Design the pin on which one blade of a folding drone propeller turns.

- Lower end: stands in a round seat in an aluminium hub, 8 mm in diameter and 1.5 mm deep. Heights below are from that seat's floor.
- Blade root: 6 mm thick, from 2.5 to 8.5 mm, with an 8.1 mm hole.
- Also on the pin: a 1 mm thrust washer under the blade root and another over it, with bores of 8.2 mm, then a wave washer with a bore of 8.4 mm in the 0.8 mm left below the plate.
- Upper end: an 8 mm reamed hole in a plate that lies from 10.3 to 13.3 mm.
- An M4 screw comes down through the middle into the hub, with a washer on the plate's top face.
- The screw must be fully tight while the blade still turns by hand.
- Blade pull: 1.76 kN sideways at 3,900 rpm.
- Rain and crop chemicals. The blade is folded several times a day.
- Eight to an aircraft, 1,200 a year.

The screw has to be tight and the blade free. A hollow pin solves that: the screw clamps the pin between washer and hub, and the blade turns on the outside. The pin is 13.3 mm long, level with the plate's top, so the clamping force bypasses the blade.

Its outside is 7.97 mm, which slides into both 8 mm seats with 0.03 mm of play. The 4.3 mm bore clears the M4 screw.

The hub and the plate hold it 11 mm apart, centre to centre. The blade's 1.76 kN between them bends it with at most 4.8 N m. On a section modulus of 45 mm³ that is 107 MPa. The hub's end takes the larger share, about 1,000 N, which shears it with 1,000 / 35 mm² = 29 MPa. Stainless 303 carries both, resists the spray and cuts freely.

The pin is turned, drilled and parted off the bar, then faced to length. Chamfers of 0.3 mm on both ends lead it into its seats.

The part in build123d (millimetres):

```python
"""Blade pivot. Takes the blade's pull in double shear. Its screw clamps it solid, and a wave washer on it gives the blade's friction."""

from build123d import *

ROOT_T = 6
FRICTION_T = 1
HUB_T = 7
HUB_PLATE_T = 3
PIVOT_D = 8
PIVOT_BORE = 4.3
PIVOT_SUNK = 1.5
PIVOT_PLAY = 0.03
SPRING_GAP = 0.8
HUB_H = HUB_T + ROOT_T + 2 * FRICTION_T + SPRING_GAP


def turned(*profile):
    """A solid of revolution about z, through diameters and heights."""
    with BuildPart() as part:
        with BuildSketch(Plane.XZ):
            with BuildLine():
                Polyline([(d / 2, z) for d, z in profile], close=True)
            make_face()
        revolve(axis=Axis.Z)
    return part.part


PIVOT_L, PIVOT_FIT = HUB_H + HUB_PLATE_T - HUB_T + PIVOT_SUNK, PIVOT_D - PIVOT_PLAY
PIVOT_OUTSIDE = ((PIVOT_FIT - 0.6, 0), (PIVOT_FIT, 0.3), (PIVOT_FIT, PIVOT_L - 0.3), (PIVOT_FIT - 0.6, PIVOT_L))

result = turned((PIVOT_BORE, 0), *PIVOT_OUTSIDE, (PIVOT_BORE, PIVOT_L))
```
